The elbow casting of a robot is open at the top and back. Close it with a hood that lifts off for work on the motor, belt and cables inside.

Datum: elbow axis; x toward the forearm, z up, y across.
- Seam, seen from the side: level at z = 73 from the front back to x = -17, then down behind a 31 mm radius about (-16, 12), to z = -40 at the rear. That is its line at y = 0; toward each side it draws up and back by 1.2°, about 1.1 mm at the flanks. The casting stops 1.1 mm short of it, with a 2.2 mm foam strip on its edge.
- The casting is about 104 mm wide at the upper seam and about 109 at the rear; its front is at x = 100.
- A ring 89 mm across, round the line z = 35, rises through the seam from x = 71 forward.
- M4 threads face up: (88, ±37) and (57, 0) at z = 75; (-56, ±29) at z = -38.
- Cables loop up to z = 77.

Steam and knocks. 1,500 a year.

All five threads face up, so everything is arranged to draw and to screw from above. The hood is one ABS moulding, from a mould that parts along the seam. It is 2.5 mm thick at the top and the upright sides. Where the back leans over, the inside is set in level and not square to the wall, which leaves about 1.9 mm: the thinnest skin that a knock can meet.

It continues the casting's sides and closes in a crown at z = 85. The inside is at 82.5, which leaves about 5 mm over the cables. The edge stops 0.5 mm short of the seam line. With the casting's 1.1 that makes a 1.6 mm gap, and the 2.2 mm strip is squeezed by about a quarter. The front is cut out to 92.2 mm round the 89 mm ring, for the same gap.

The rear screws lie low, under a back that leans forward. Their wells therefore run up the back as open grooves, and a driver reaches them from above. Steel sleeves in 5.42 mm holes bear the screws.

The part in build123d (millimetres):

```python
"""Hood."""

from functools import cache
from math import acos, asin, atan2, cos, degrees, dist, radians, sin, tan
from build123d import *

J4_OFFSET = 35
J4_AXIS = (0, J4_OFFSET)
DRAFT = 1.2
COVER_WALL = 2.5
WAYS = {"+X": Vector(1, 0, 0), "-X": Vector(-1, 0, 0), "+Y": Vector(0, 1, 0), "-Y": Vector(0, -1, 0), "+Z": Vector(0, 0, 1), "-Z": Vector(0, 0, -1)}


def spot(face, u=0, v=0):
    """The point at (u, v) on a face."""
    xyz = [u, v]
    xyz.insert("XYZ".index(face[0][1]), face[1])
    return Vector(*xyz)


def lifted(face, by):
    """The face that lies so much further out."""
    return face[0], face[1] + (by if face[0][0] == "+" else -by)


def polar(r, angle, centre=(0, 0)):
    return centre[0] + r * cos(radians(angle)), centre[1] + r * sin(radians(angle))


def paired(places):
    """Places, and their twins across the first axis."""
    return [*places, *[(u, -v, *rest) for u, v, *rest in reversed(places) if v]]


def inset(circles, by):
    return [(u, v, r - by) for u, v, r in circles]


def wrap(circles):
    """Start, middle and end of each arc of a band drawn anticlockwise round circles; a negative radius is a hollow."""
    normals = [degrees(atan2(b[1] - a[1], b[0] - a[0]) - acos((a[2] - b[2]) / dist(a[:2], b[:2]))) for a, b in zip(circles, [*circles[1:], circles[0]])]
    arcs = []
    for k, (u, v, r) in enumerate(circles):
        sweep = (normals[k] - normals[k - 1]) % 360 - (360 if r < 0 else 0)
        arcs.append([polar(r, normals[k - 1] + sweep * part, (u, v)) for part in (0, 0.5, 1)])
    return arcs


def outline(face, circles):
    """That band as a wire on a face."""
    if len(circles) == 1:
        return Wire.make_circle(circles[0][2], Plane(spot(face, *circles[0][:2]), z_dir=WAYS[face[0]]))
    arcs = [[spot(face, *p) for p in arc] for arc in wrap(circles)]
    return Wire([edge for arc, after in zip(arcs, [*arcs[1:], arcs[0]]) for edge in (Edge.make_three_point_arc(*arc), Edge.make_line(arc[2], after[0]))])


def top_edges(solid, way):
    return solid.faces().filter_by(GeomType.PLANE).sort_by(lambda f: f.normal_at().dot(WAYS[way]))[-1].edges()


def pad(face, circles, height, taper=0, edge=0):
    """An outline raised from a face, with draft, and a radius round its top."""
    way = WAYS[face[0]]
    solid = Solid.extrude(Face(outline(face, circles)), way * height)
    if taper:
        solid = solid.draft([f for f in solid.faces() if abs(f.normal_at().dot(way)) < 0.5], Plane(spot(face), z_dir=way), taper)
    return solid.fillet(edge, top_edges(solid, face[0])).solid() if edge else solid


def both_sides(half):
    """A solid that stands on y = 0 and its mirror image, sewn together along the parting."""
    skin = [f for f in half.faces() if abs(f.center().Y) > 0.001]
    return Solid(Shell([*skin, *[f.mirror(Plane.XZ) for f in skin]]))


def pillow(circles, half_width, edge=0, taper=DRAFT):
    """A side outline, drafted both ways from the parting at y = 0."""
    return both_sides(pad(("+Y", 0), circles, half_width, taper, edge))


def rod(face, place, d, length, d_end=None):
    """A round or tapered bar that stands on a face; a negative length goes into it."""
    at = Plane(spot(face, *place), z_dir=WAYS[face[0]] * (1 if length > 0 else -1))
    return Solid.make_cone(d / 2, d_end / 2, abs(length), at) if d_end else Solid.make_cylinder(d / 2, abs(length), at)


def spans(face, circles):
    """An outline as Bezier spans, each a list of control points."""
    arcs = wrap(circles) if circles[1:] else [[polar(circles[0][2], angle, circles[0][:2]) for angle in range(0, 361, 90)]]
    out = []
    for (u, v, r), arc, after in zip(circles, arcs, [*arcs[1:], arcs[0]]):
        for a, b in zip(arc, arc[1:]):
            a, b, centre = spot(face, *a), spot(face, *b), spot(face, u, v)
            half = asin((b - a).length / 2 / abs(r))
            tip, pull = centre + ((a + b) / 2 - centre) / cos(half) ** 2, 4 / 3 * tan(half / 2) / tan(half)
            out.append([a, a + (tip - a) * pull, b + (tip - b) * pull, b])
        if circles[1:]:
            out.append([spot(face, *arc[2]), spot(face, *after[0])])
    return out


def faired(way, sections):
    """A smooth loft from the first (level, circles) section to the last; those between guide it, and it never overshoots them."""
    nets = [spans((way, level), circles) for level, circles in sections]
    joins = [nets[0], *[[[(p + q) / 2 for p, q in zip(s, t)] for s, t in zip(a, b)] for a, b in zip(nets[1:-2], nets[2:-1])], nets[-1]]
    sides = [Face.make_bezier_surface(list(rows)) for a, guide, b in zip(joins, nets[1:-1], joins[1:]) for rows in zip(a, guide, b)]
    return Solid(Shell([*sides, *[Face(Wire([Edge.make_bezier(*span) for span in net])) for net in (nets[0], nets[-1])]]))


def join(*solids):
    """Adds solids to the piece that is being built."""
    add(list(solids))


def remove(*solids):
    """Takes solids from the piece that is being built."""
    add(list(solids), mode=Mode.SUBTRACT)


ELBOW_FRONT = ("+X", 100)
HOOD_SEAM = 73
HOOD_FOOT = -40
ELBOW_ROWS = [(-52, -69, 54.6, 24, -1.6), (20, -63, 53.7, 26, -0.7), (50, -54, 53.3, 28, -0.3), (72, -37, 53, 28, 0), (81, -20, 48, 26, 0.6), (85, -2, 37, 22, 3)]
HOOD_TOP, HOOD_SCREWS = ("+Z", 75), [(88, 37), (88, -37), (57, 0)]
HOOD_REAR, HOOD_REAR_SCREWS = ("+Z", -38), [(-56, 29), (-56, -29)]
ELBOW_RIM = -1.1
HOOD_RIM = 0.5
J4_RING = 89


def elbow_form(wall, front=ELBOW_FRONT[1]):
    """The elbow with its hood: upright sides, a round back and a crown."""
    def plan(rear, half, r, drawn_in):
        return inset(paired([(rear + r, r - half, r), (62, 24 - half, 24), (front - drawn_in - 9, 16 - half, 9)]), wall)
    return faired("+Z", [(z - wall * (z > 75), plan(*row)) for z, *row in ELBOW_ROWS])


def hood_side(gap, half_width=62):
    """All that lies over and behind the seam between the elbow and its hood."""
    seam = [(-92, HOOD_FOOT + 4, 4), (-54, HOOD_FOOT + 4, 4), (-16, 12, -31), (-17, HOOD_SEAM - 5, -5), (114, HOOD_SEAM + 4, 4), (114, 100, 4), (-92, 100, 4)]
    return pillow(inset(seam, gap), half_width)


POCKET_D = 9
LIMITER_HOLE = 5.42


def pocket(face, place, toward, grown=0, height=40):
    """The well that a cover screw sits in; it opens sideways, away from the place toward."""
    r = POCKET_D / 2 + grown
    way = degrees(atan2(place[1] - toward[1], place[0] - toward[0]))
    return pad(face, [(*place, r), (*polar(18, way, place), r + 1)] if place != toward else [(*place, r)], height, -DRAFT)


HOOD_WELLS = [(HOOD_TOP, p, (p[0] - 3, 0) if p[1] else p) for p in HOOD_SCREWS] + [(HOOD_REAR, p, (0, p[1])) for p in HOOD_REAR_SCREWS]


@cache
def hood_outside():
    with BuildPart() as outside:
        join(elbow_form(0))
        remove(*[pocket(lifted(face, COVER_WALL), place, toward, height=125) for face, place, toward in HOOD_WELLS])
    return outside.part


def hood_room():
    """All that the core of the hood's mould forms: its inside, the room for the ring round J4, and the holes and seats of its screws."""
    with BuildPart() as room:
        join(elbow_form(COVER_WALL) - [pocket(face, place, toward, COVER_WALL - 0.3, 130) for face, place, toward in HOOD_WELLS])
        join(rod(("+X", 69), J4_AXIS, J4_RING + 2 * (HOOD_RIM - ELBOW_RIM), 40) & hood_outside())
        join(*[rod(face, place, LIMITER_HOLE, COVER_WALL) for face, place, _ in HOOD_WELLS])
    return room.part


with BuildPart() as hood:
    join(hood_outside() & hood_side(HOOD_RIM))
    remove(hood_room())

result = hood.part
```
